- Props a sensor arm that sticks out from a pole on a truck, so that the sensors don't nod over floor joints. One per truck, 300 a year.
- Datum: the corner where the arm's underside meets the upright plate that carries it.
- Arm: square steel tube, 40 mm wide, 2 mm wall, corners rounded with R4, 398 mm long.
- Upright plate: 4 mm steel, reaching 109 mm below the datum.
- Load: 3 kg of sensors, centred about 420 mm out, with jolts of 3 g.
- Both neighbours are mild steel, and the three are coated together.

The jolts put 3 kg × 3 g × 0.42 m = 37 N m on the arm's root. The brace passes 94 mm from the arm's axis at the root, so it carries about 0.4 kN, very little for any steel section. Joining it simply matters more.

At this flat angle, about 18° to the arm, a tube would need a very long mitre. A flat plate needs one laser cut, so I take 20 mm mild steel. At 1.3 kg it is heavier than the force asks, which I accept for two plain fillet welds a side. The 20 mm stay within the 32 mm flat of the arm's underside and leave 6 mm on each side for the weld.

The band is 34 mm high at the upright plate, from 62 to 96 mm below the arm, so 13 mm of plate remains under it. It meets the arm between 190 and 285 mm out, a 95 mm seam, and thins to 3 mm at its end.

The part in build123d (millimetres):

```python
"""Arm brace."""

from math import radians, sin, tan
from build123d import *

def outline(*corners):
    """A face through corners (u, v), or (u, v, radius) where they are rounded."""
    if sum(a[0] * b[1] - a[1] * b[0] for a, b in zip(corners, corners[1:] + corners[:1])) < 0:
        corners = corners[::-1]
    points, ends, arcs = [Vector(c[:2]) for c in corners], [], []
    for before, p, after, corner in zip(points[-1:] + points, points, points[1:] + points[:1], corners):
        a, b, radius = (before - p).normalized(), (after - p).normalized(), sum(corner[2:])
        half = radians(a.get_angle(b)) / 2
        ends.append((p + a * radius / tan(half), p + b * radius / tan(half)))
        if radius:
            arcs.append(Edge.make_three_point_arc(ends[-1][0], p + (a + b).normalized() * (radius / sin(half) - radius), ends[-1][1]))
    lines = [Edge.make_line(a[1], b[0]) for a, b in zip(ends, ends[1:] + ends[:1])]
    return Face(Wire.combine(lines + arcs)[0])


with BuildPart() as part:
    with BuildSketch(Plane.YZ):
        add(outline((0, -62), (0, -96), (-285, -3), (-285, 0), (-190, 0)))
    extrude(amount=10, both=True)

result = part.part
```
